This piece takes current from the plus end of an AAA cell to a 28 AWG wire under the floor of a toy's battery bay.

Datum: the bay's floor, at the middle of a slot in the end wall. y is up from the floor, z runs from the slot's back toward the cell.

- Slot: 7.3 mm wide, 0.5 deep, open at the top, with 10.8 of height under the door. Two lips leave 5.8 open; their faces stand at z = 1.4.
- Cell: axis at y = 5.35, pip up to 3.8 across and at least 0.8 high, pushed with 4 N. The flat end of a reversed cell rests on the lips and must not make contact.
- Floor: 1.5 thick, with a way 2.7 wide, centred on x = -1.5, out to z = 12. A soldering iron has room only beyond z = 10, down to y = -8.

Current is 1 A at worst. We need 100,000 a year.

The contact must reach a pip but not a flat end, and bring its solder joint out from under the cell.

I stamp it from 0.3 mm steel strip and nickel plate it, so that it solders and doesn't rust. Steel is good enough: the 2.4 mm tail has about 3 milliohms, so it loses 3 mV at 1 A.

The plate is 7.2 x 10.5 mm and slides down behind the lips. A barb of 0.14 mm on each edge bites into the slot, so no screw or glue is needed. A dimple 0.5 high at the cell's axis puts the contact face at z = 0.8. That is 0.6 behind the lips: a pip of 0.8 reaches it, a flat end doesn't.

The tail drops into the floor's way with its top 0.9 below the floor, clear of the cell. It runs to z = 11, then turns down to y = -6.5. A 1.2 mm hole there takes the wire.

CAD program (build123d, mm):

```python
"""Plus contact. In xy, from the bay's floor up; the cell lies toward +z."""

import math
from build123d import *

BAY_FLOOR = 11.2
CELL_Y = BAY_FLOOR + 5.35
STRIP = 0.3
CONTACT_WIDE = 7.2
CONTACT_HIGH = 10.5
BARB = 0.14
DIMPLE_D = 2.4
DIMPLE_HIGH = 0.5
TAG_WIDE, TAG_ASIDE, TAG_DROP, TAG_REACH, TAG_LONG, TAG_BEND, TAG_HOLE = 2.4, 1.5, 0.9, 11, 6.5, 0.4, 1.2  # the tags step in under the cells, to where the iron has room
X, Y, Z = Vector(1, 0, 0), Vector(0, 1, 0), Vector(0, 0, 1)
UP = (X, Y, Z)
CUT = Mode.SUBTRACT


def spot(side, u, v, w=0):
    return side[0] * u + side[1] * v + side[2] * w


def flipped(points):
    return [(-p[0], *p[1:]) for p in reversed(points)]


def both(points):
    """A symmetric outline from its half on +u."""
    return [*points, *flipped([p for p in points if p[0]])]


def outline(side, points, w=0, r=0, inset=0):
    """A polygon at height w, moved in by inset; its corners have the radius r, or their own third number."""
    flat = [Vector(*p[:2]) for p in points]
    sense = math.copysign(1, sum(a.cross(b).Z for a, b in zip(flat, flat[1:] + flat[:1])))
    bends = []
    for k, p in enumerate(flat):
        a, b = (p - flat[k - 1]).normalized(), (flat[(k + 1) % len(flat)] - p).normalized()
        p += Z.cross(a + b) * (sense * inset / (1 + a.dot(b)))
        radius, turn = points[k][2] if len(points[k]) > 2 else r, math.acos(max(-1, min(1, a.dot(b))))
        if radius:
            radius = max(radius - inset * math.copysign(1, sense * a.cross(b).Z), 0.15)
            leg = radius * math.tan(turn / 2)
            bend = [p - a * leg, p + (b - a).normalized() * (radius / math.cos(turn / 2) - radius), p + b * leg]
        bends.append([spot(side, q.X, q.Y, w) for q in (bend if radius else [p])])
    edges = []
    for here, following in zip(bends, bends[1:] + bends[:1]):
        edges += [Edge.make_three_point_arc(*here)] if len(here) > 1 else []
        edges.append(Edge.make_line(here[-1], following[0]))
    face = Face(Wire(edges))
    return face if face.normal_at().dot(side[2]) > 0 else -face


def disc(side, at, d, w=0):
    normal = side[0].cross(side[1])
    return Face(Wire.make_circle(d / 2, Plane(spot(side, *at, w), side[0], normal if normal.dot(side[2]) > 0 else -normal)))


def turned(side, at, profile):
    """A profile of (radius, w) revolved about the pull."""
    section = outline((side[0], side[2], side[1]), [(at[0] + p[0], *p[1:]) for p in profile], at[1])
    return Solid.revolve(section, 360, Axis(spot(side, *at), side[2]))


def contact_outline(half_x, tail=()):
    """Of the plate, from the bay's floor up; tail is the x and the length of a tail under it."""
    barb = [(half_x, 1.2), (half_x + BARB, 2.2), (half_x + BARB, 2.6), (half_x, 2.7)]  # bites into the T-slot
    points = both([(half_x, 0, 0.3), *barb, (half_x, CONTACT_HIGH, 0.5)])
    if tail:
        x, long = tail
        points += [(x - TAG_WIDE / 2, 0), (x - TAG_WIDE / 2, -long), (x + TAG_WIDE / 2, -long), (x + TAG_WIDE / 2, 0)]
    return points


def dimple(x):
    """Pressed up where a cell's plus end meets the plate."""
    cone = lambda z: turned(UP, (x, CELL_Y - BAY_FLOOR), [(0, z), (DIMPLE_D / 2 + DIMPLE_HIGH, z), (DIMPLE_D / 2, z + DIMPLE_HIGH), (0, z + DIMPLE_HIGH)])
    add(cone(STRIP))
    add(cone(0), mode=CUT)


def solder_tag(x):
    """A tail that runs along under the cell, and then down into the torso."""
    foot, tag = -TAG_DROP - STRIP / 2, TAG_REACH + STRIP / 2
    with BuildPart() as tail:
        with BuildSketch(Plane.YZ.offset(x - TAG_WIDE / 2)):
            with BuildLine():
                FilletPolyline((0, STRIP / 2), (foot, STRIP / 2), (foot, tag), (-TAG_LONG, tag), radius=TAG_BEND + STRIP / 2)
            trace(line_width=STRIP)
        extrude(amount=TAG_WIDE, dir=X)
        extrude(disc(UP, (x, TAG_WIDE / 2 - TAG_LONG), TAG_HOLE, TAG_REACH), STRIP, mode=CUT)
    return tail.part


with BuildPart() as contact:
    extrude(outline(UP, contact_outline(CONTACT_WIDE / 2)), STRIP)
    dimple(0)
    add(solder_tag(-TAG_ASIDE))

result = contact.part
```
